In a crawler's track tensioner a coil spring pushes the idler's yoke forward, and this part ties the yoke to the rod that keeps the spring compressed with 103 kN. Take the spring's front end as zero and forward as plus: the yoke's plate fills 0 to 38 with a hole of 98 mm, the spring behind it has a 100 mm bore, and the idler's rim passes at 51. The rod, 37.8 mm where it slides, has two M36 nuts, 55 across flats, that seat at −72, and its end stands 54 mm ahead of that seat; when the idler strikes a stone, yoke and spring move back 40 mm while the rod stands still, and a 52 mm step on the rod, 70 behind the nuts' seat, must then stop them. 80 are needed a year.

The nuts have no room in front of the plate, since the idler's rim is only 13 mm away. So I sink them into a cup inside the spring.

It is turned from S355, which welds well to the plate. Outside it is 96 mm, which passes the plate's hole and centres the spring. A shoulder of 104 × 8 mm bears on the plate's front, so the rod's pull goes through metal contact and the weld only helps. At the end of the recoil it is the other way round: the rod's step pushes the boss forward, off the plate, and the weld alone carries what the spring does not. So it must be a 6 mm fillet all round the shoulder: 327 × 4.2 = 1,373 mm², which at 240 MPa holds 330 kN. I have no figure for the stone's blow itself. The shoulder ends at 46, 5 mm short of the rim.

The cup is 80 wide, for a socket over the nuts, and 118 deep. After 40 mm of recoil the rod's end is 94 above the floor, still 24 below the mouth. Its wall carries 103,000 / 2,212 = 47 MPa.

The floor is 30 thick, which leaves exactly the 40 mm to the rod's step, and its 38 mm hole guides the rod.

The part in FreeCAD (millimetres):

```python
"""Yoke boss."""

import math
import FreeCAD as App
import Part
from FreeCAD import Vector

T38 = 38.1
SPIGOT_D = 96
SHOULDER_D, BOSS_FLANGE = 104, 8  # in front of the plate that the spring presses on
CUP_D, CUP_DEPTH, CUP_FLOOR = 80, 118, 30  # the yoke's boss takes the spring nuts and their socket inside the spring
ROD_SLIDE_D = 38


def chamfered(corners):
    """The points of a turned outline of corners (r, z) or (r, z, chamfer)."""
    points = []
    for k, corner in enumerate(corners):
        if len(corner) == 2:
            points.append(corner)
            continue
        for other in (corners[k - 1], corners[(k + 1) % len(corners)]):
            share = corner[2] / math.dist(corner[:2], other[:2])
            points.append(tuple(a + share * (b - a) for a, b in zip(corner[:2], other[:2])))
    return points


def half_section(corners):
    points = [Vector(r, 0, z) for r, z in chamfered(corners)]
    return Part.Face(Part.makePolygon(points + points[:1]))


CUP_Z = T38 + BOSS_FLANGE - CUP_DEPTH
YOKE_BOSS = [(ROD_SLIDE_D / 2, CUP_Z - CUP_FLOOR, 1), (SPIGOT_D / 2, CUP_Z - CUP_FLOOR, 3), (SPIGOT_D / 2, T38), (SHOULDER_D / 2, T38), (SHOULDER_D / 2, T38 + BOSS_FLANGE, 1), (CUP_D / 2, T38 + BOSS_FLANGE, 1),
             (CUP_D / 2, CUP_Z), (ROD_SLIDE_D / 2, CUP_Z)]

boss = half_section(YOKE_BOSS).revolve(Vector(0, 0, 0), Vector(0, 0, 1), 360)

result = boss
Part.show(result)
```
